This part carries a servo motor on a robot and holds the front of its rotor. Stations count from the mounting face, plus toward the motor.

- Robot: bore 95 H7; four M8 on a 145 mm circle, at 45°.
- Motor frame: face at +15, bore 115, M6 threads at radius 67.5 (30, 120, 210, 300°), a 4 mm dowel at 60° on the same radius, standing out 5.
- Stator core: from +29. Its winding reaches forward to +18.5, within radius 53.5.
- Front bearing: 16 wide, from −3 to +13, in a steel ring 67.09 to 67.11 outside and 15.5 long, which must stay tight at 100 °C.
- Bearing keeper: 92 across, at +13, three M4 screws at radius 39 (90, 210, 330°).
- Shaft seal: 52 × 7, from −15.5 to −8.5.

Peak radial load on the bearing is 3.9 kN. Gear oil stands in front. 6,000 a year.

One piece has to line up robot, bearing, seal and frame. I cast it in A356 in a permanent mould and turn the fits, leaving 1 mm of stock for them.

The plate is 126 mm square and 15 thick. The M6 heads must not touch the robot, so they sit in open notches with a floor 10 mm deep; head and lock washer need 7.6.

The pilot is 95 mm across and 14 high. Its O-ring groove, 90.2 across, squeezes a 3 mm cord by 20%. A nose reaches −18 to hold the seal.

The steel ring's seat is 67 H7, so the fit is 0.06 to 0.11 tight. At 100 °C aluminium outgrows steel there by about 0.05, which leaves the loosest pair about 0.01, so that is to be tested hot. The boss ends at +12.8, so the bearing stands 0.2 proud and the keeper clamps it.

The rear spigot enters the frame and ends at +28.5, half a millimetre before the core, with an O-ring of its own.

The part in build123d (millimetres):

```python
"""Front flange."""

import functools
import math
from build123d import *

FRAME = 127
SPIGOT_L = 6
SPIGOT_PLAY = 0.04
JOINT_GROOVE_W = 2.1
JOINT_GROOVE_DEPTH = 1.15
TIE_R = 67.5
TIE_ANGLES = (30, 120, 210, 300)
DOWEL_ANGLE = 60
DOWEL_DRILLED = 6.5
DOWEL_SOCKET_D = 4.2  # gives the dowel play, since the spigot centres the flange
OUTER_DRAFT, INNER_DRAFT = 1, 2
STOCK = 1
CAST_FILLET = 1.6
LEAD_IN, LEAD_IN_L = 0.6, 1  # chamfers; those that take an O-ring or a seal are longer
EDGE_BREAK = 0.4  # round both faces of the flange
CLEARANCE = {3: 3.4, 4: 4.5, 5: 5.5, 6: 6.6, 8: 9}  # ISO 273
PITCH = {3: 0.5, 4: 0.7, 5: 0.8, 6: 1, 8: 1.25}
FLANGE, FLANGE_T, FLANGE_R = 126, 15, 17
MOUNT_PCD, MOUNT_SCREW = 145, 8
MOUNT_ANGLES = (45, 135, 225, 315)
FRONT_SCREW = 6
NOTCH_W, NOTCH_DEPTH = 13, 10
PILOT_D, PILOT_L = 95, 14  # h7
PILOT_GROOVE_D, PILOT_GROOVE_W, PILOT_GROOVE_AT = 90.2, 4, -7.5
GROOVE_BREAK = 0.3  # on both edges of that groove, which would nick the O-ring
RECESS_D, RECESS_AT = 76, -9
NOSE_D, NOSE_L = 58, 18
SEAL_OD = 52
SEAL_AT = -8.5
SEAL_STOP_D, SEAL_STOP_T = 46, 3
FRONT_BEARING = (30, 62, 16)  # 6206
FRONT_BEARING_AT = -3
FRONT_SHOULDER_D = 56
LINER_D = 67
FRONT_BOSS_D, FRONT_WELL_D, FRONT_WELL_AT = 74, 88, -3
FRONT_ROOM_D, FRONT_ROOM_AT = 110, 10
FRONT_SPIGOT_L = 13.5  # it ends 0.5 before the stator core, and so shuts it in
RETAINER_AT = FRONT_BEARING_AT + FRONT_BEARING[2]
RETAINER_NIP = 0.2  # the outer ring stands so far out of its boss, and the retainer clamps it with 2.4 kN
RETAINER_D, RETAINER_T, RETAINER_R, RETAINER_LUG_D = 92, 2.5, 39, 13.5
RETAINER_ANGLES = (90, 210, 330)
RETAINER_SCREW, RETAINER_SCREW_L = 4, 10
CORE_D = 115


def polar(r, angle):
    return r * math.cos(math.radians(angle)), r * math.sin(math.radians(angle))


def slope(length, angle):
    return length * math.tan(math.radians(angle))


def half_section(*points):
    """Sketch for a revolve about z, through (radius, z) or (radius, z, fillet) corners."""
    with BuildSketch() as section:
        with BuildLine():
            Polyline(*[p[:2] for p in points], close=True)
        make_face()
        for r, z, radius in (p for p in points if len(p) > 2):
            fillet(section.vertices().sort_by_distance((r, z, 0))[0], radius)
    return Plane.XZ * section.sketch


def drafted(outline, z0, z1, angle, edge=0):
    """The outline at full size at z0, drawn in by the draft toward z1, where its edge may be rounded."""
    way = math.copysign(1, z1 - z0)
    with BuildPart() as body:
        extrude(Pos(0, 0, z0) * outline, amount=abs(z1 - z0), dir=(0, 0, way))
        walls = body.faces().filter_by(lambda face: abs(face.normal_at().Z) < 0.5)
        draft(walls, Plane((0, 0, z0), z_dir=(0, 0, way)), angle)
        if edge:
            fillet(body.faces().sort_by(Axis.Z)[-1 if way > 0 else 0].edges(), edge)
    return body.part


def cast_boss(d, z0, z1):
    """A drafted boss from z0 up to z1, d across at its top."""
    with BuildPart() as boss:
        revolve(half_section((0, z0), (d / 2 + slope(z1 - z0, INNER_DRAFT), z0), (d / 2, z1), (0, z1)), Axis.Z)
    return boss.part


def tap_depths(d, length):
    """Depth of the tap drill's full diameter and of its point under a thread of that length."""
    full = length + 3 * PITCH[d]
    return full, full + slope((d - PITCH[d]) / 2, 20)


def tapped_hole(d, length):
    """A blind thread that goes down from z = 0, with the tap drill's run-out under it."""
    full, point = tap_depths(d, length)
    core = (d - PITCH[d]) / 2
    with BuildPart() as hole:
        revolve(half_section((0, 0), (d / 2, 0), (d / 2, -length), (core, -length), (core, -full), (0, -point)), Axis.Z)
    return hole.part


def dowel_socket():
    """A drilled hole in which a dowel's free half has play."""
    r = DOWEL_SOCKET_D / 2
    with BuildPart() as hole:
        revolve(half_section((0, 0), (r, 0), (r, -DOWEL_DRILLED), (0, -DOWEL_DRILLED - slope(r, 20))), Axis.Z)
    return hole.part


def rim(body, z):
    """Outer edges of the flat face at that height."""
    return body.faces().filter_by(Plane.XY).filter_by_position(Axis.Z, z - 0.01, z + 0.01).sort_by(SortBy.AREA)[-1].outer_wire().edges()


@functools.cache
def flange_casting():
    back, spigot_end = FLANGE_T + STOCK, FLANGE_T + FRONT_SPIGOT_L + STOCK
    nose, pilot, boss = -NOSE_L - STOCK, -PILOT_L - STOCK, RETAINER_AT + STOCK
    stop, shoulder = SEAL_AT - STOCK, FRONT_BEARING_AT + STOCK
    pilot_r, spigot_r = PILOT_D / 2 + STOCK, CORE_D / 2 + STOCK
    seal_r, stop_r, bearing_r = SEAL_OD / 2 - STOCK, SEAL_STOP_D / 2 - STOCK, LINER_D / 2 - STOCK
    steep = INNER_DRAFT + 1
    with BuildSketch() as plate:
        RectangleRounded(FLANGE, FLANGE, FLANGE_R)
    with BuildSketch() as notch:
        x, y = polar(TIE_R, TIE_ANGLES[0])
        with Locations((x + NOTCH_W / 2, y)):
            SlotOverall(2 * NOTCH_W, NOTCH_W)
    with BuildPart() as casting:
        add(drafted(plate.sketch, back, -STOCK, OUTER_DRAFT))
        for angle in TIE_ANGLES:
            add(Rot(0, 0, angle - TIE_ANGLES[0]) * drafted(notch.sketch, -STOCK, NOTCH_DEPTH, INNER_DRAFT), mode=Mode.SUBTRACT)
        # pilot with its ring recess and nose
        revolve(half_section(
            (0, -STOCK), (pilot_r + slope(PILOT_L, OUTER_DRAFT), -STOCK), (pilot_r, pilot), (RECESS_D / 2, pilot),
            (RECESS_D / 2 - slope(RECESS_AT - pilot, steep), RECESS_AT, CAST_FILLET),
            (NOSE_D / 2 + slope(RECESS_AT - nose, steep), RECESS_AT, CAST_FILLET), (NOSE_D / 2, nose), (0, nose)), Axis.Z)
        # spigot
        revolve(half_section((0, back), (spigot_r + slope(FRONT_SPIGOT_L, INNER_DRAFT), back), (spigot_r, spigot_end), (0, spigot_end)), Axis.Z)
        # room for the coil ends, and the well round the bearing boss
        revolve(half_section(
            (0, spigot_end), (FRONT_ROOM_D / 2, spigot_end),
            (FRONT_ROOM_D / 2 - slope(spigot_end - FRONT_ROOM_AT, steep), FRONT_ROOM_AT, CAST_FILLET), (FRONT_WELL_D / 2, FRONT_ROOM_AT, CAST_FILLET),
            (FRONT_WELL_D / 2 - slope(FRONT_ROOM_AT - FRONT_WELL_AT, steep), FRONT_WELL_AT, CAST_FILLET),
            (FRONT_BOSS_D / 2 + slope(boss - FRONT_WELL_AT, steep), FRONT_WELL_AT, CAST_FILLET), (FRONT_BOSS_D / 2, boss), (0, boss)), Axis.Z, mode=Mode.SUBTRACT)
        with PolarLocations(RETAINER_R, len(RETAINER_ANGLES), RETAINER_ANGLES[0]):
            add(cast_boss(RETAINER_LUG_D, FRONT_WELL_AT - 1, boss))
        # cored bore
        revolve(half_section(
            (0, nose), (seal_r, nose), (seal_r - slope(stop - nose, INNER_DRAFT), stop), (stop_r, stop), (stop_r, SEAL_AT + SEAL_STOP_T + STOCK),
            (FRONT_SHOULDER_D / 2 - 2 * STOCK, SEAL_AT + SEAL_STOP_T + STOCK), (FRONT_SHOULDER_D / 2 - STOCK, shoulder),
            (bearing_r - slope(boss - shoulder, OUTER_DRAFT), shoulder), (bearing_r, boss), (0, boss)), Axis.Z, mode=Mode.SUBTRACT)
    return casting.part


FLANGE_SPIGOT_R = (CORE_D - SPIGOT_PLAY) / 2
FRONT_JOINT_AT = FLANGE_T + SPIGOT_L / 2
FRONT_BOSS_AT = RETAINER_AT - RETAINER_NIP
RETAINER_THREAD_L = RETAINER_SCREW_L - RETAINER_T + 2


def groove(d, width, z):
    """Cutter for an outside groove down to diameter d, centred on z."""
    return half_section((d / 2, z - width / 2), (d / 2 + 4, z - width / 2), (d / 2 + 4, z + width / 2), (d / 2, z + width / 2))


far, end = FRAME, FLANGE_T + FRONT_SPIGOT_L
with BuildPart() as flange:
    add(flange_casting())
    # mounting face, pilot and its O-ring groove
    revolve(half_section((far, 0), (PILOT_D / 2, 0), (PILOT_D / 2, LEAD_IN_L - PILOT_L), (PILOT_D / 2 - LEAD_IN, -PILOT_L), (RECESS_D / 2 - 1, -PILOT_L),
                         (RECESS_D / 2 - 1, -NOSE_L), (0, -NOSE_L), (0, -far), (far, -far)), Axis.Z, mode=Mode.SUBTRACT)
    revolve(groove(PILOT_GROOVE_D, PILOT_GROOVE_W, PILOT_GROOVE_AT), Axis.Z, mode=Mode.SUBTRACT)
    lips = flange.edges().filter_by(GeomType.CIRCLE).filter_by(lambda edge: abs(edge.radius - PILOT_D / 2) < 0.01)
    chamfer(lips.sort_by(lambda edge: abs(edge.arc_center.Z - PILOT_GROOVE_AT))[:2], GROOVE_BREAK)
    # back face, spigot and its O-ring groove
    revolve(half_section((far, FLANGE_T), (FLANGE_SPIGOT_R, FLANGE_T), (FLANGE_SPIGOT_R, end - LEAD_IN), (FLANGE_SPIGOT_R - LEAD_IN, end),
                         (0, end), (0, far), (far, far)), Axis.Z, mode=Mode.SUBTRACT)
    revolve(groove(CORE_D - 2 * JOINT_GROOVE_DEPTH, JOINT_GROOVE_W, FRONT_JOINT_AT), Axis.Z, mode=Mode.SUBTRACT)
    # seal seat H8, the liner's seat H7 and the face under the retainer
    liner_r = LINER_D / 2
    revolve(half_section(
        (0, -NOSE_L), (SEAL_OD / 2 + LEAD_IN, -NOSE_L), (SEAL_OD / 2, LEAD_IN_L - NOSE_L), (SEAL_OD / 2, SEAL_AT), (SEAL_STOP_D / 2, SEAL_AT),
        (SEAL_STOP_D / 2, SEAL_AT + SEAL_STOP_T), (FRONT_SHOULDER_D / 2, SEAL_AT + SEAL_STOP_T), (FRONT_SHOULDER_D / 2, FRONT_BEARING_AT),
        (liner_r, FRONT_BEARING_AT), (liner_r, FRONT_BOSS_AT - LEAD_IN), (liner_r + LEAD_IN, FRONT_BOSS_AT),
        (RETAINER_D / 2 + 1, FRONT_BOSS_AT), (RETAINER_D / 2 + 1, end), (0, end)), Axis.Z, mode=Mode.SUBTRACT)
    chamfer(rim(flange, 0) + rim(flange, FLANGE_T), EDGE_BREAK)
    with Locations(*[polar(MOUNT_PCD / 2, a) for a in MOUNT_ANGLES]):
        Hole(CLEARANCE[MOUNT_SCREW] / 2)
    with Locations(*[polar(TIE_R, a) for a in TIE_ANGLES]):
        Hole(CLEARANCE[FRONT_SCREW] / 2)
    with Locations(*[(*polar(RETAINER_R, a), FRONT_BOSS_AT) for a in RETAINER_ANGLES]):
        add(tapped_hole(RETAINER_SCREW, RETAINER_THREAD_L), mode=Mode.SUBTRACT)
    with Locations((*polar(TIE_R, DOWEL_ANGLE), FLANGE_T)):
        add(dowel_socket(), mode=Mode.SUBTRACT)

result = flange.part
```
